A grab's hydraulic cylinder hangs from its rod, and both of its hoses must connect at this upper end. Design the piece between rod and hanging eye.

- Rod: 60 mm outside, 31.75 mm bore, joined for good from below.
- A feed tube, 12.7 mm outside, runs down the middle of the rod, silver-brazed into this piece at its upper end. It takes oil to one side of the piston; the space round it serves the other side.
- Eye: a 38.1 mm plate with a foot 66 mm wide, on top.
- Hoses: two G3/8 ports, ISO 1179, with 12 mm studs. They leave square to the rod, on opposite sides.
- Up to 180 bar, and 141 kN of push along the rod.
- Needed: 180 a year.

Two oil ways have to part inside one short piece, so everything is drilled from a solid turned block, 80 mm in diameter and 52 mm long. The diameter leaves a ledge round the 60 mm rod for its weld, and the top takes the eye's foot.

A recess 4 mm deep centres the rod. In its middle, a 12.8 mm socket takes the feed tube to 16 mm depth, and a 9 mm bore leads on to the first port. The second port's cross-hole stops short of the centre. There it meets a 7 mm hole drilled 12 mm off the axis, which opens between the feed tube and the rod's bore.

Both ports lie at the same height, 28 mm up, on 26 mm spot faces that give the seals a flat seat. The holes under their threads are drilled 15.25 mm: ISO 228-1 allows G3/8 a minor diameter of 15.395 mm at most, and a 15.5 mm drill would cut 0.1 mm too wide. S355 turns and welds well. Ports and cross-holes are finished on the mill.

CAD program (CadQuery, mm):

```python
"""Rod head. Two G3/8 ports, ISO 1179: one leads into the feed tube, the other into the room round it."""

import math
import cadquery as cq


def tan(degrees):
    return math.tan(math.radians(degrees))


G38 = (16.66, 1.337, 15.25)
ROD_D = 60
HEAD_D, HEAD_LONG, HEAD_SEAT, HEAD_SOCKET, PORT_Z, PORT_FACE = 80, 52, 4, 16, 28, 37
FEED_D = 12.7
UP = (0, 0, 1)


def turned(at, along, *points):
    """A turned piece, from the (diameter, z) points of half its section."""
    x_dir = cq.Vector(1, 0, 0)
    plane = cq.Plane(origin=at, xDir=x_dir, normal=x_dir.cross(cq.Vector(*along)))
    section = cq.Workplane(plane).polyline([(d / 2, z) for d, z in points]).close()
    return section.revolve(360, (0, 0, 0), (0, 1, 0))


def hole(at, along, d, depth, flat=False):
    """A drilled hole; a flat one is a spot face, or is cut with a flat-bottomed drill."""
    angle = 180 if flat else 118
    return turned(at, along, (0, 0), (d, 0), (d, depth), (0, depth + d / 2 * tan(90 - angle / 2)))


def tapped(at, along, thread, tap_depth, depth):
    return hole(at, along, thread[2], depth).union(hole(at, along, thread[0], tap_depth, flat=True))


HEAD_OUTSIDE = [(HEAD_D - 3, 0), (HEAD_D, 1.5), (HEAD_D, HEAD_LONG - 1.5), (HEAD_D - 3, HEAD_LONG)]
HEAD_SEAT_D, HEAD_WAY = ROD_D + 0.2, 12
HEAD_BORES = [hole((0, 0, 0), UP, FEED_D + 0.1, HEAD_SOCKET, flat=True), hole((0, 0, 0), UP, 9, PORT_Z + 5)]
HEAD_SPOTS = [hole((0, side * HEAD_D / 2, PORT_Z), (0, -side, 0), 26, HEAD_D / 2 - PORT_FACE, flat=True) for side in (-1, 1)]
HEAD_HOLES = [
    *[tapped((0, side * PORT_FACE, PORT_Z), (0, -side, 0), G38, 14.1, 16.2) for side in (-1, 1)],
    hole((0, -PORT_FACE, PORT_Z), (0, 1, 0), 8, PORT_FACE - 1),
    hole((0, PORT_FACE, PORT_Z), (0, -1, 0), 8, PORT_FACE - HEAD_WAY + 1),
    hole((0, HEAD_WAY, HEAD_SEAT), UP, 7, PORT_Z - HEAD_SEAT),
]

head = turned(
    (0, 0, 0), UP,
    (0, HEAD_SEAT), (HEAD_SEAT_D, HEAD_SEAT), (HEAD_SEAT_D, 1), (HEAD_SEAT_D + 2, 0), *HEAD_OUTSIDE, (0, HEAD_LONG),
)
for drill in HEAD_BORES + HEAD_SPOTS + HEAD_HOLES:
    head = head.cut(drill)

result = head
```
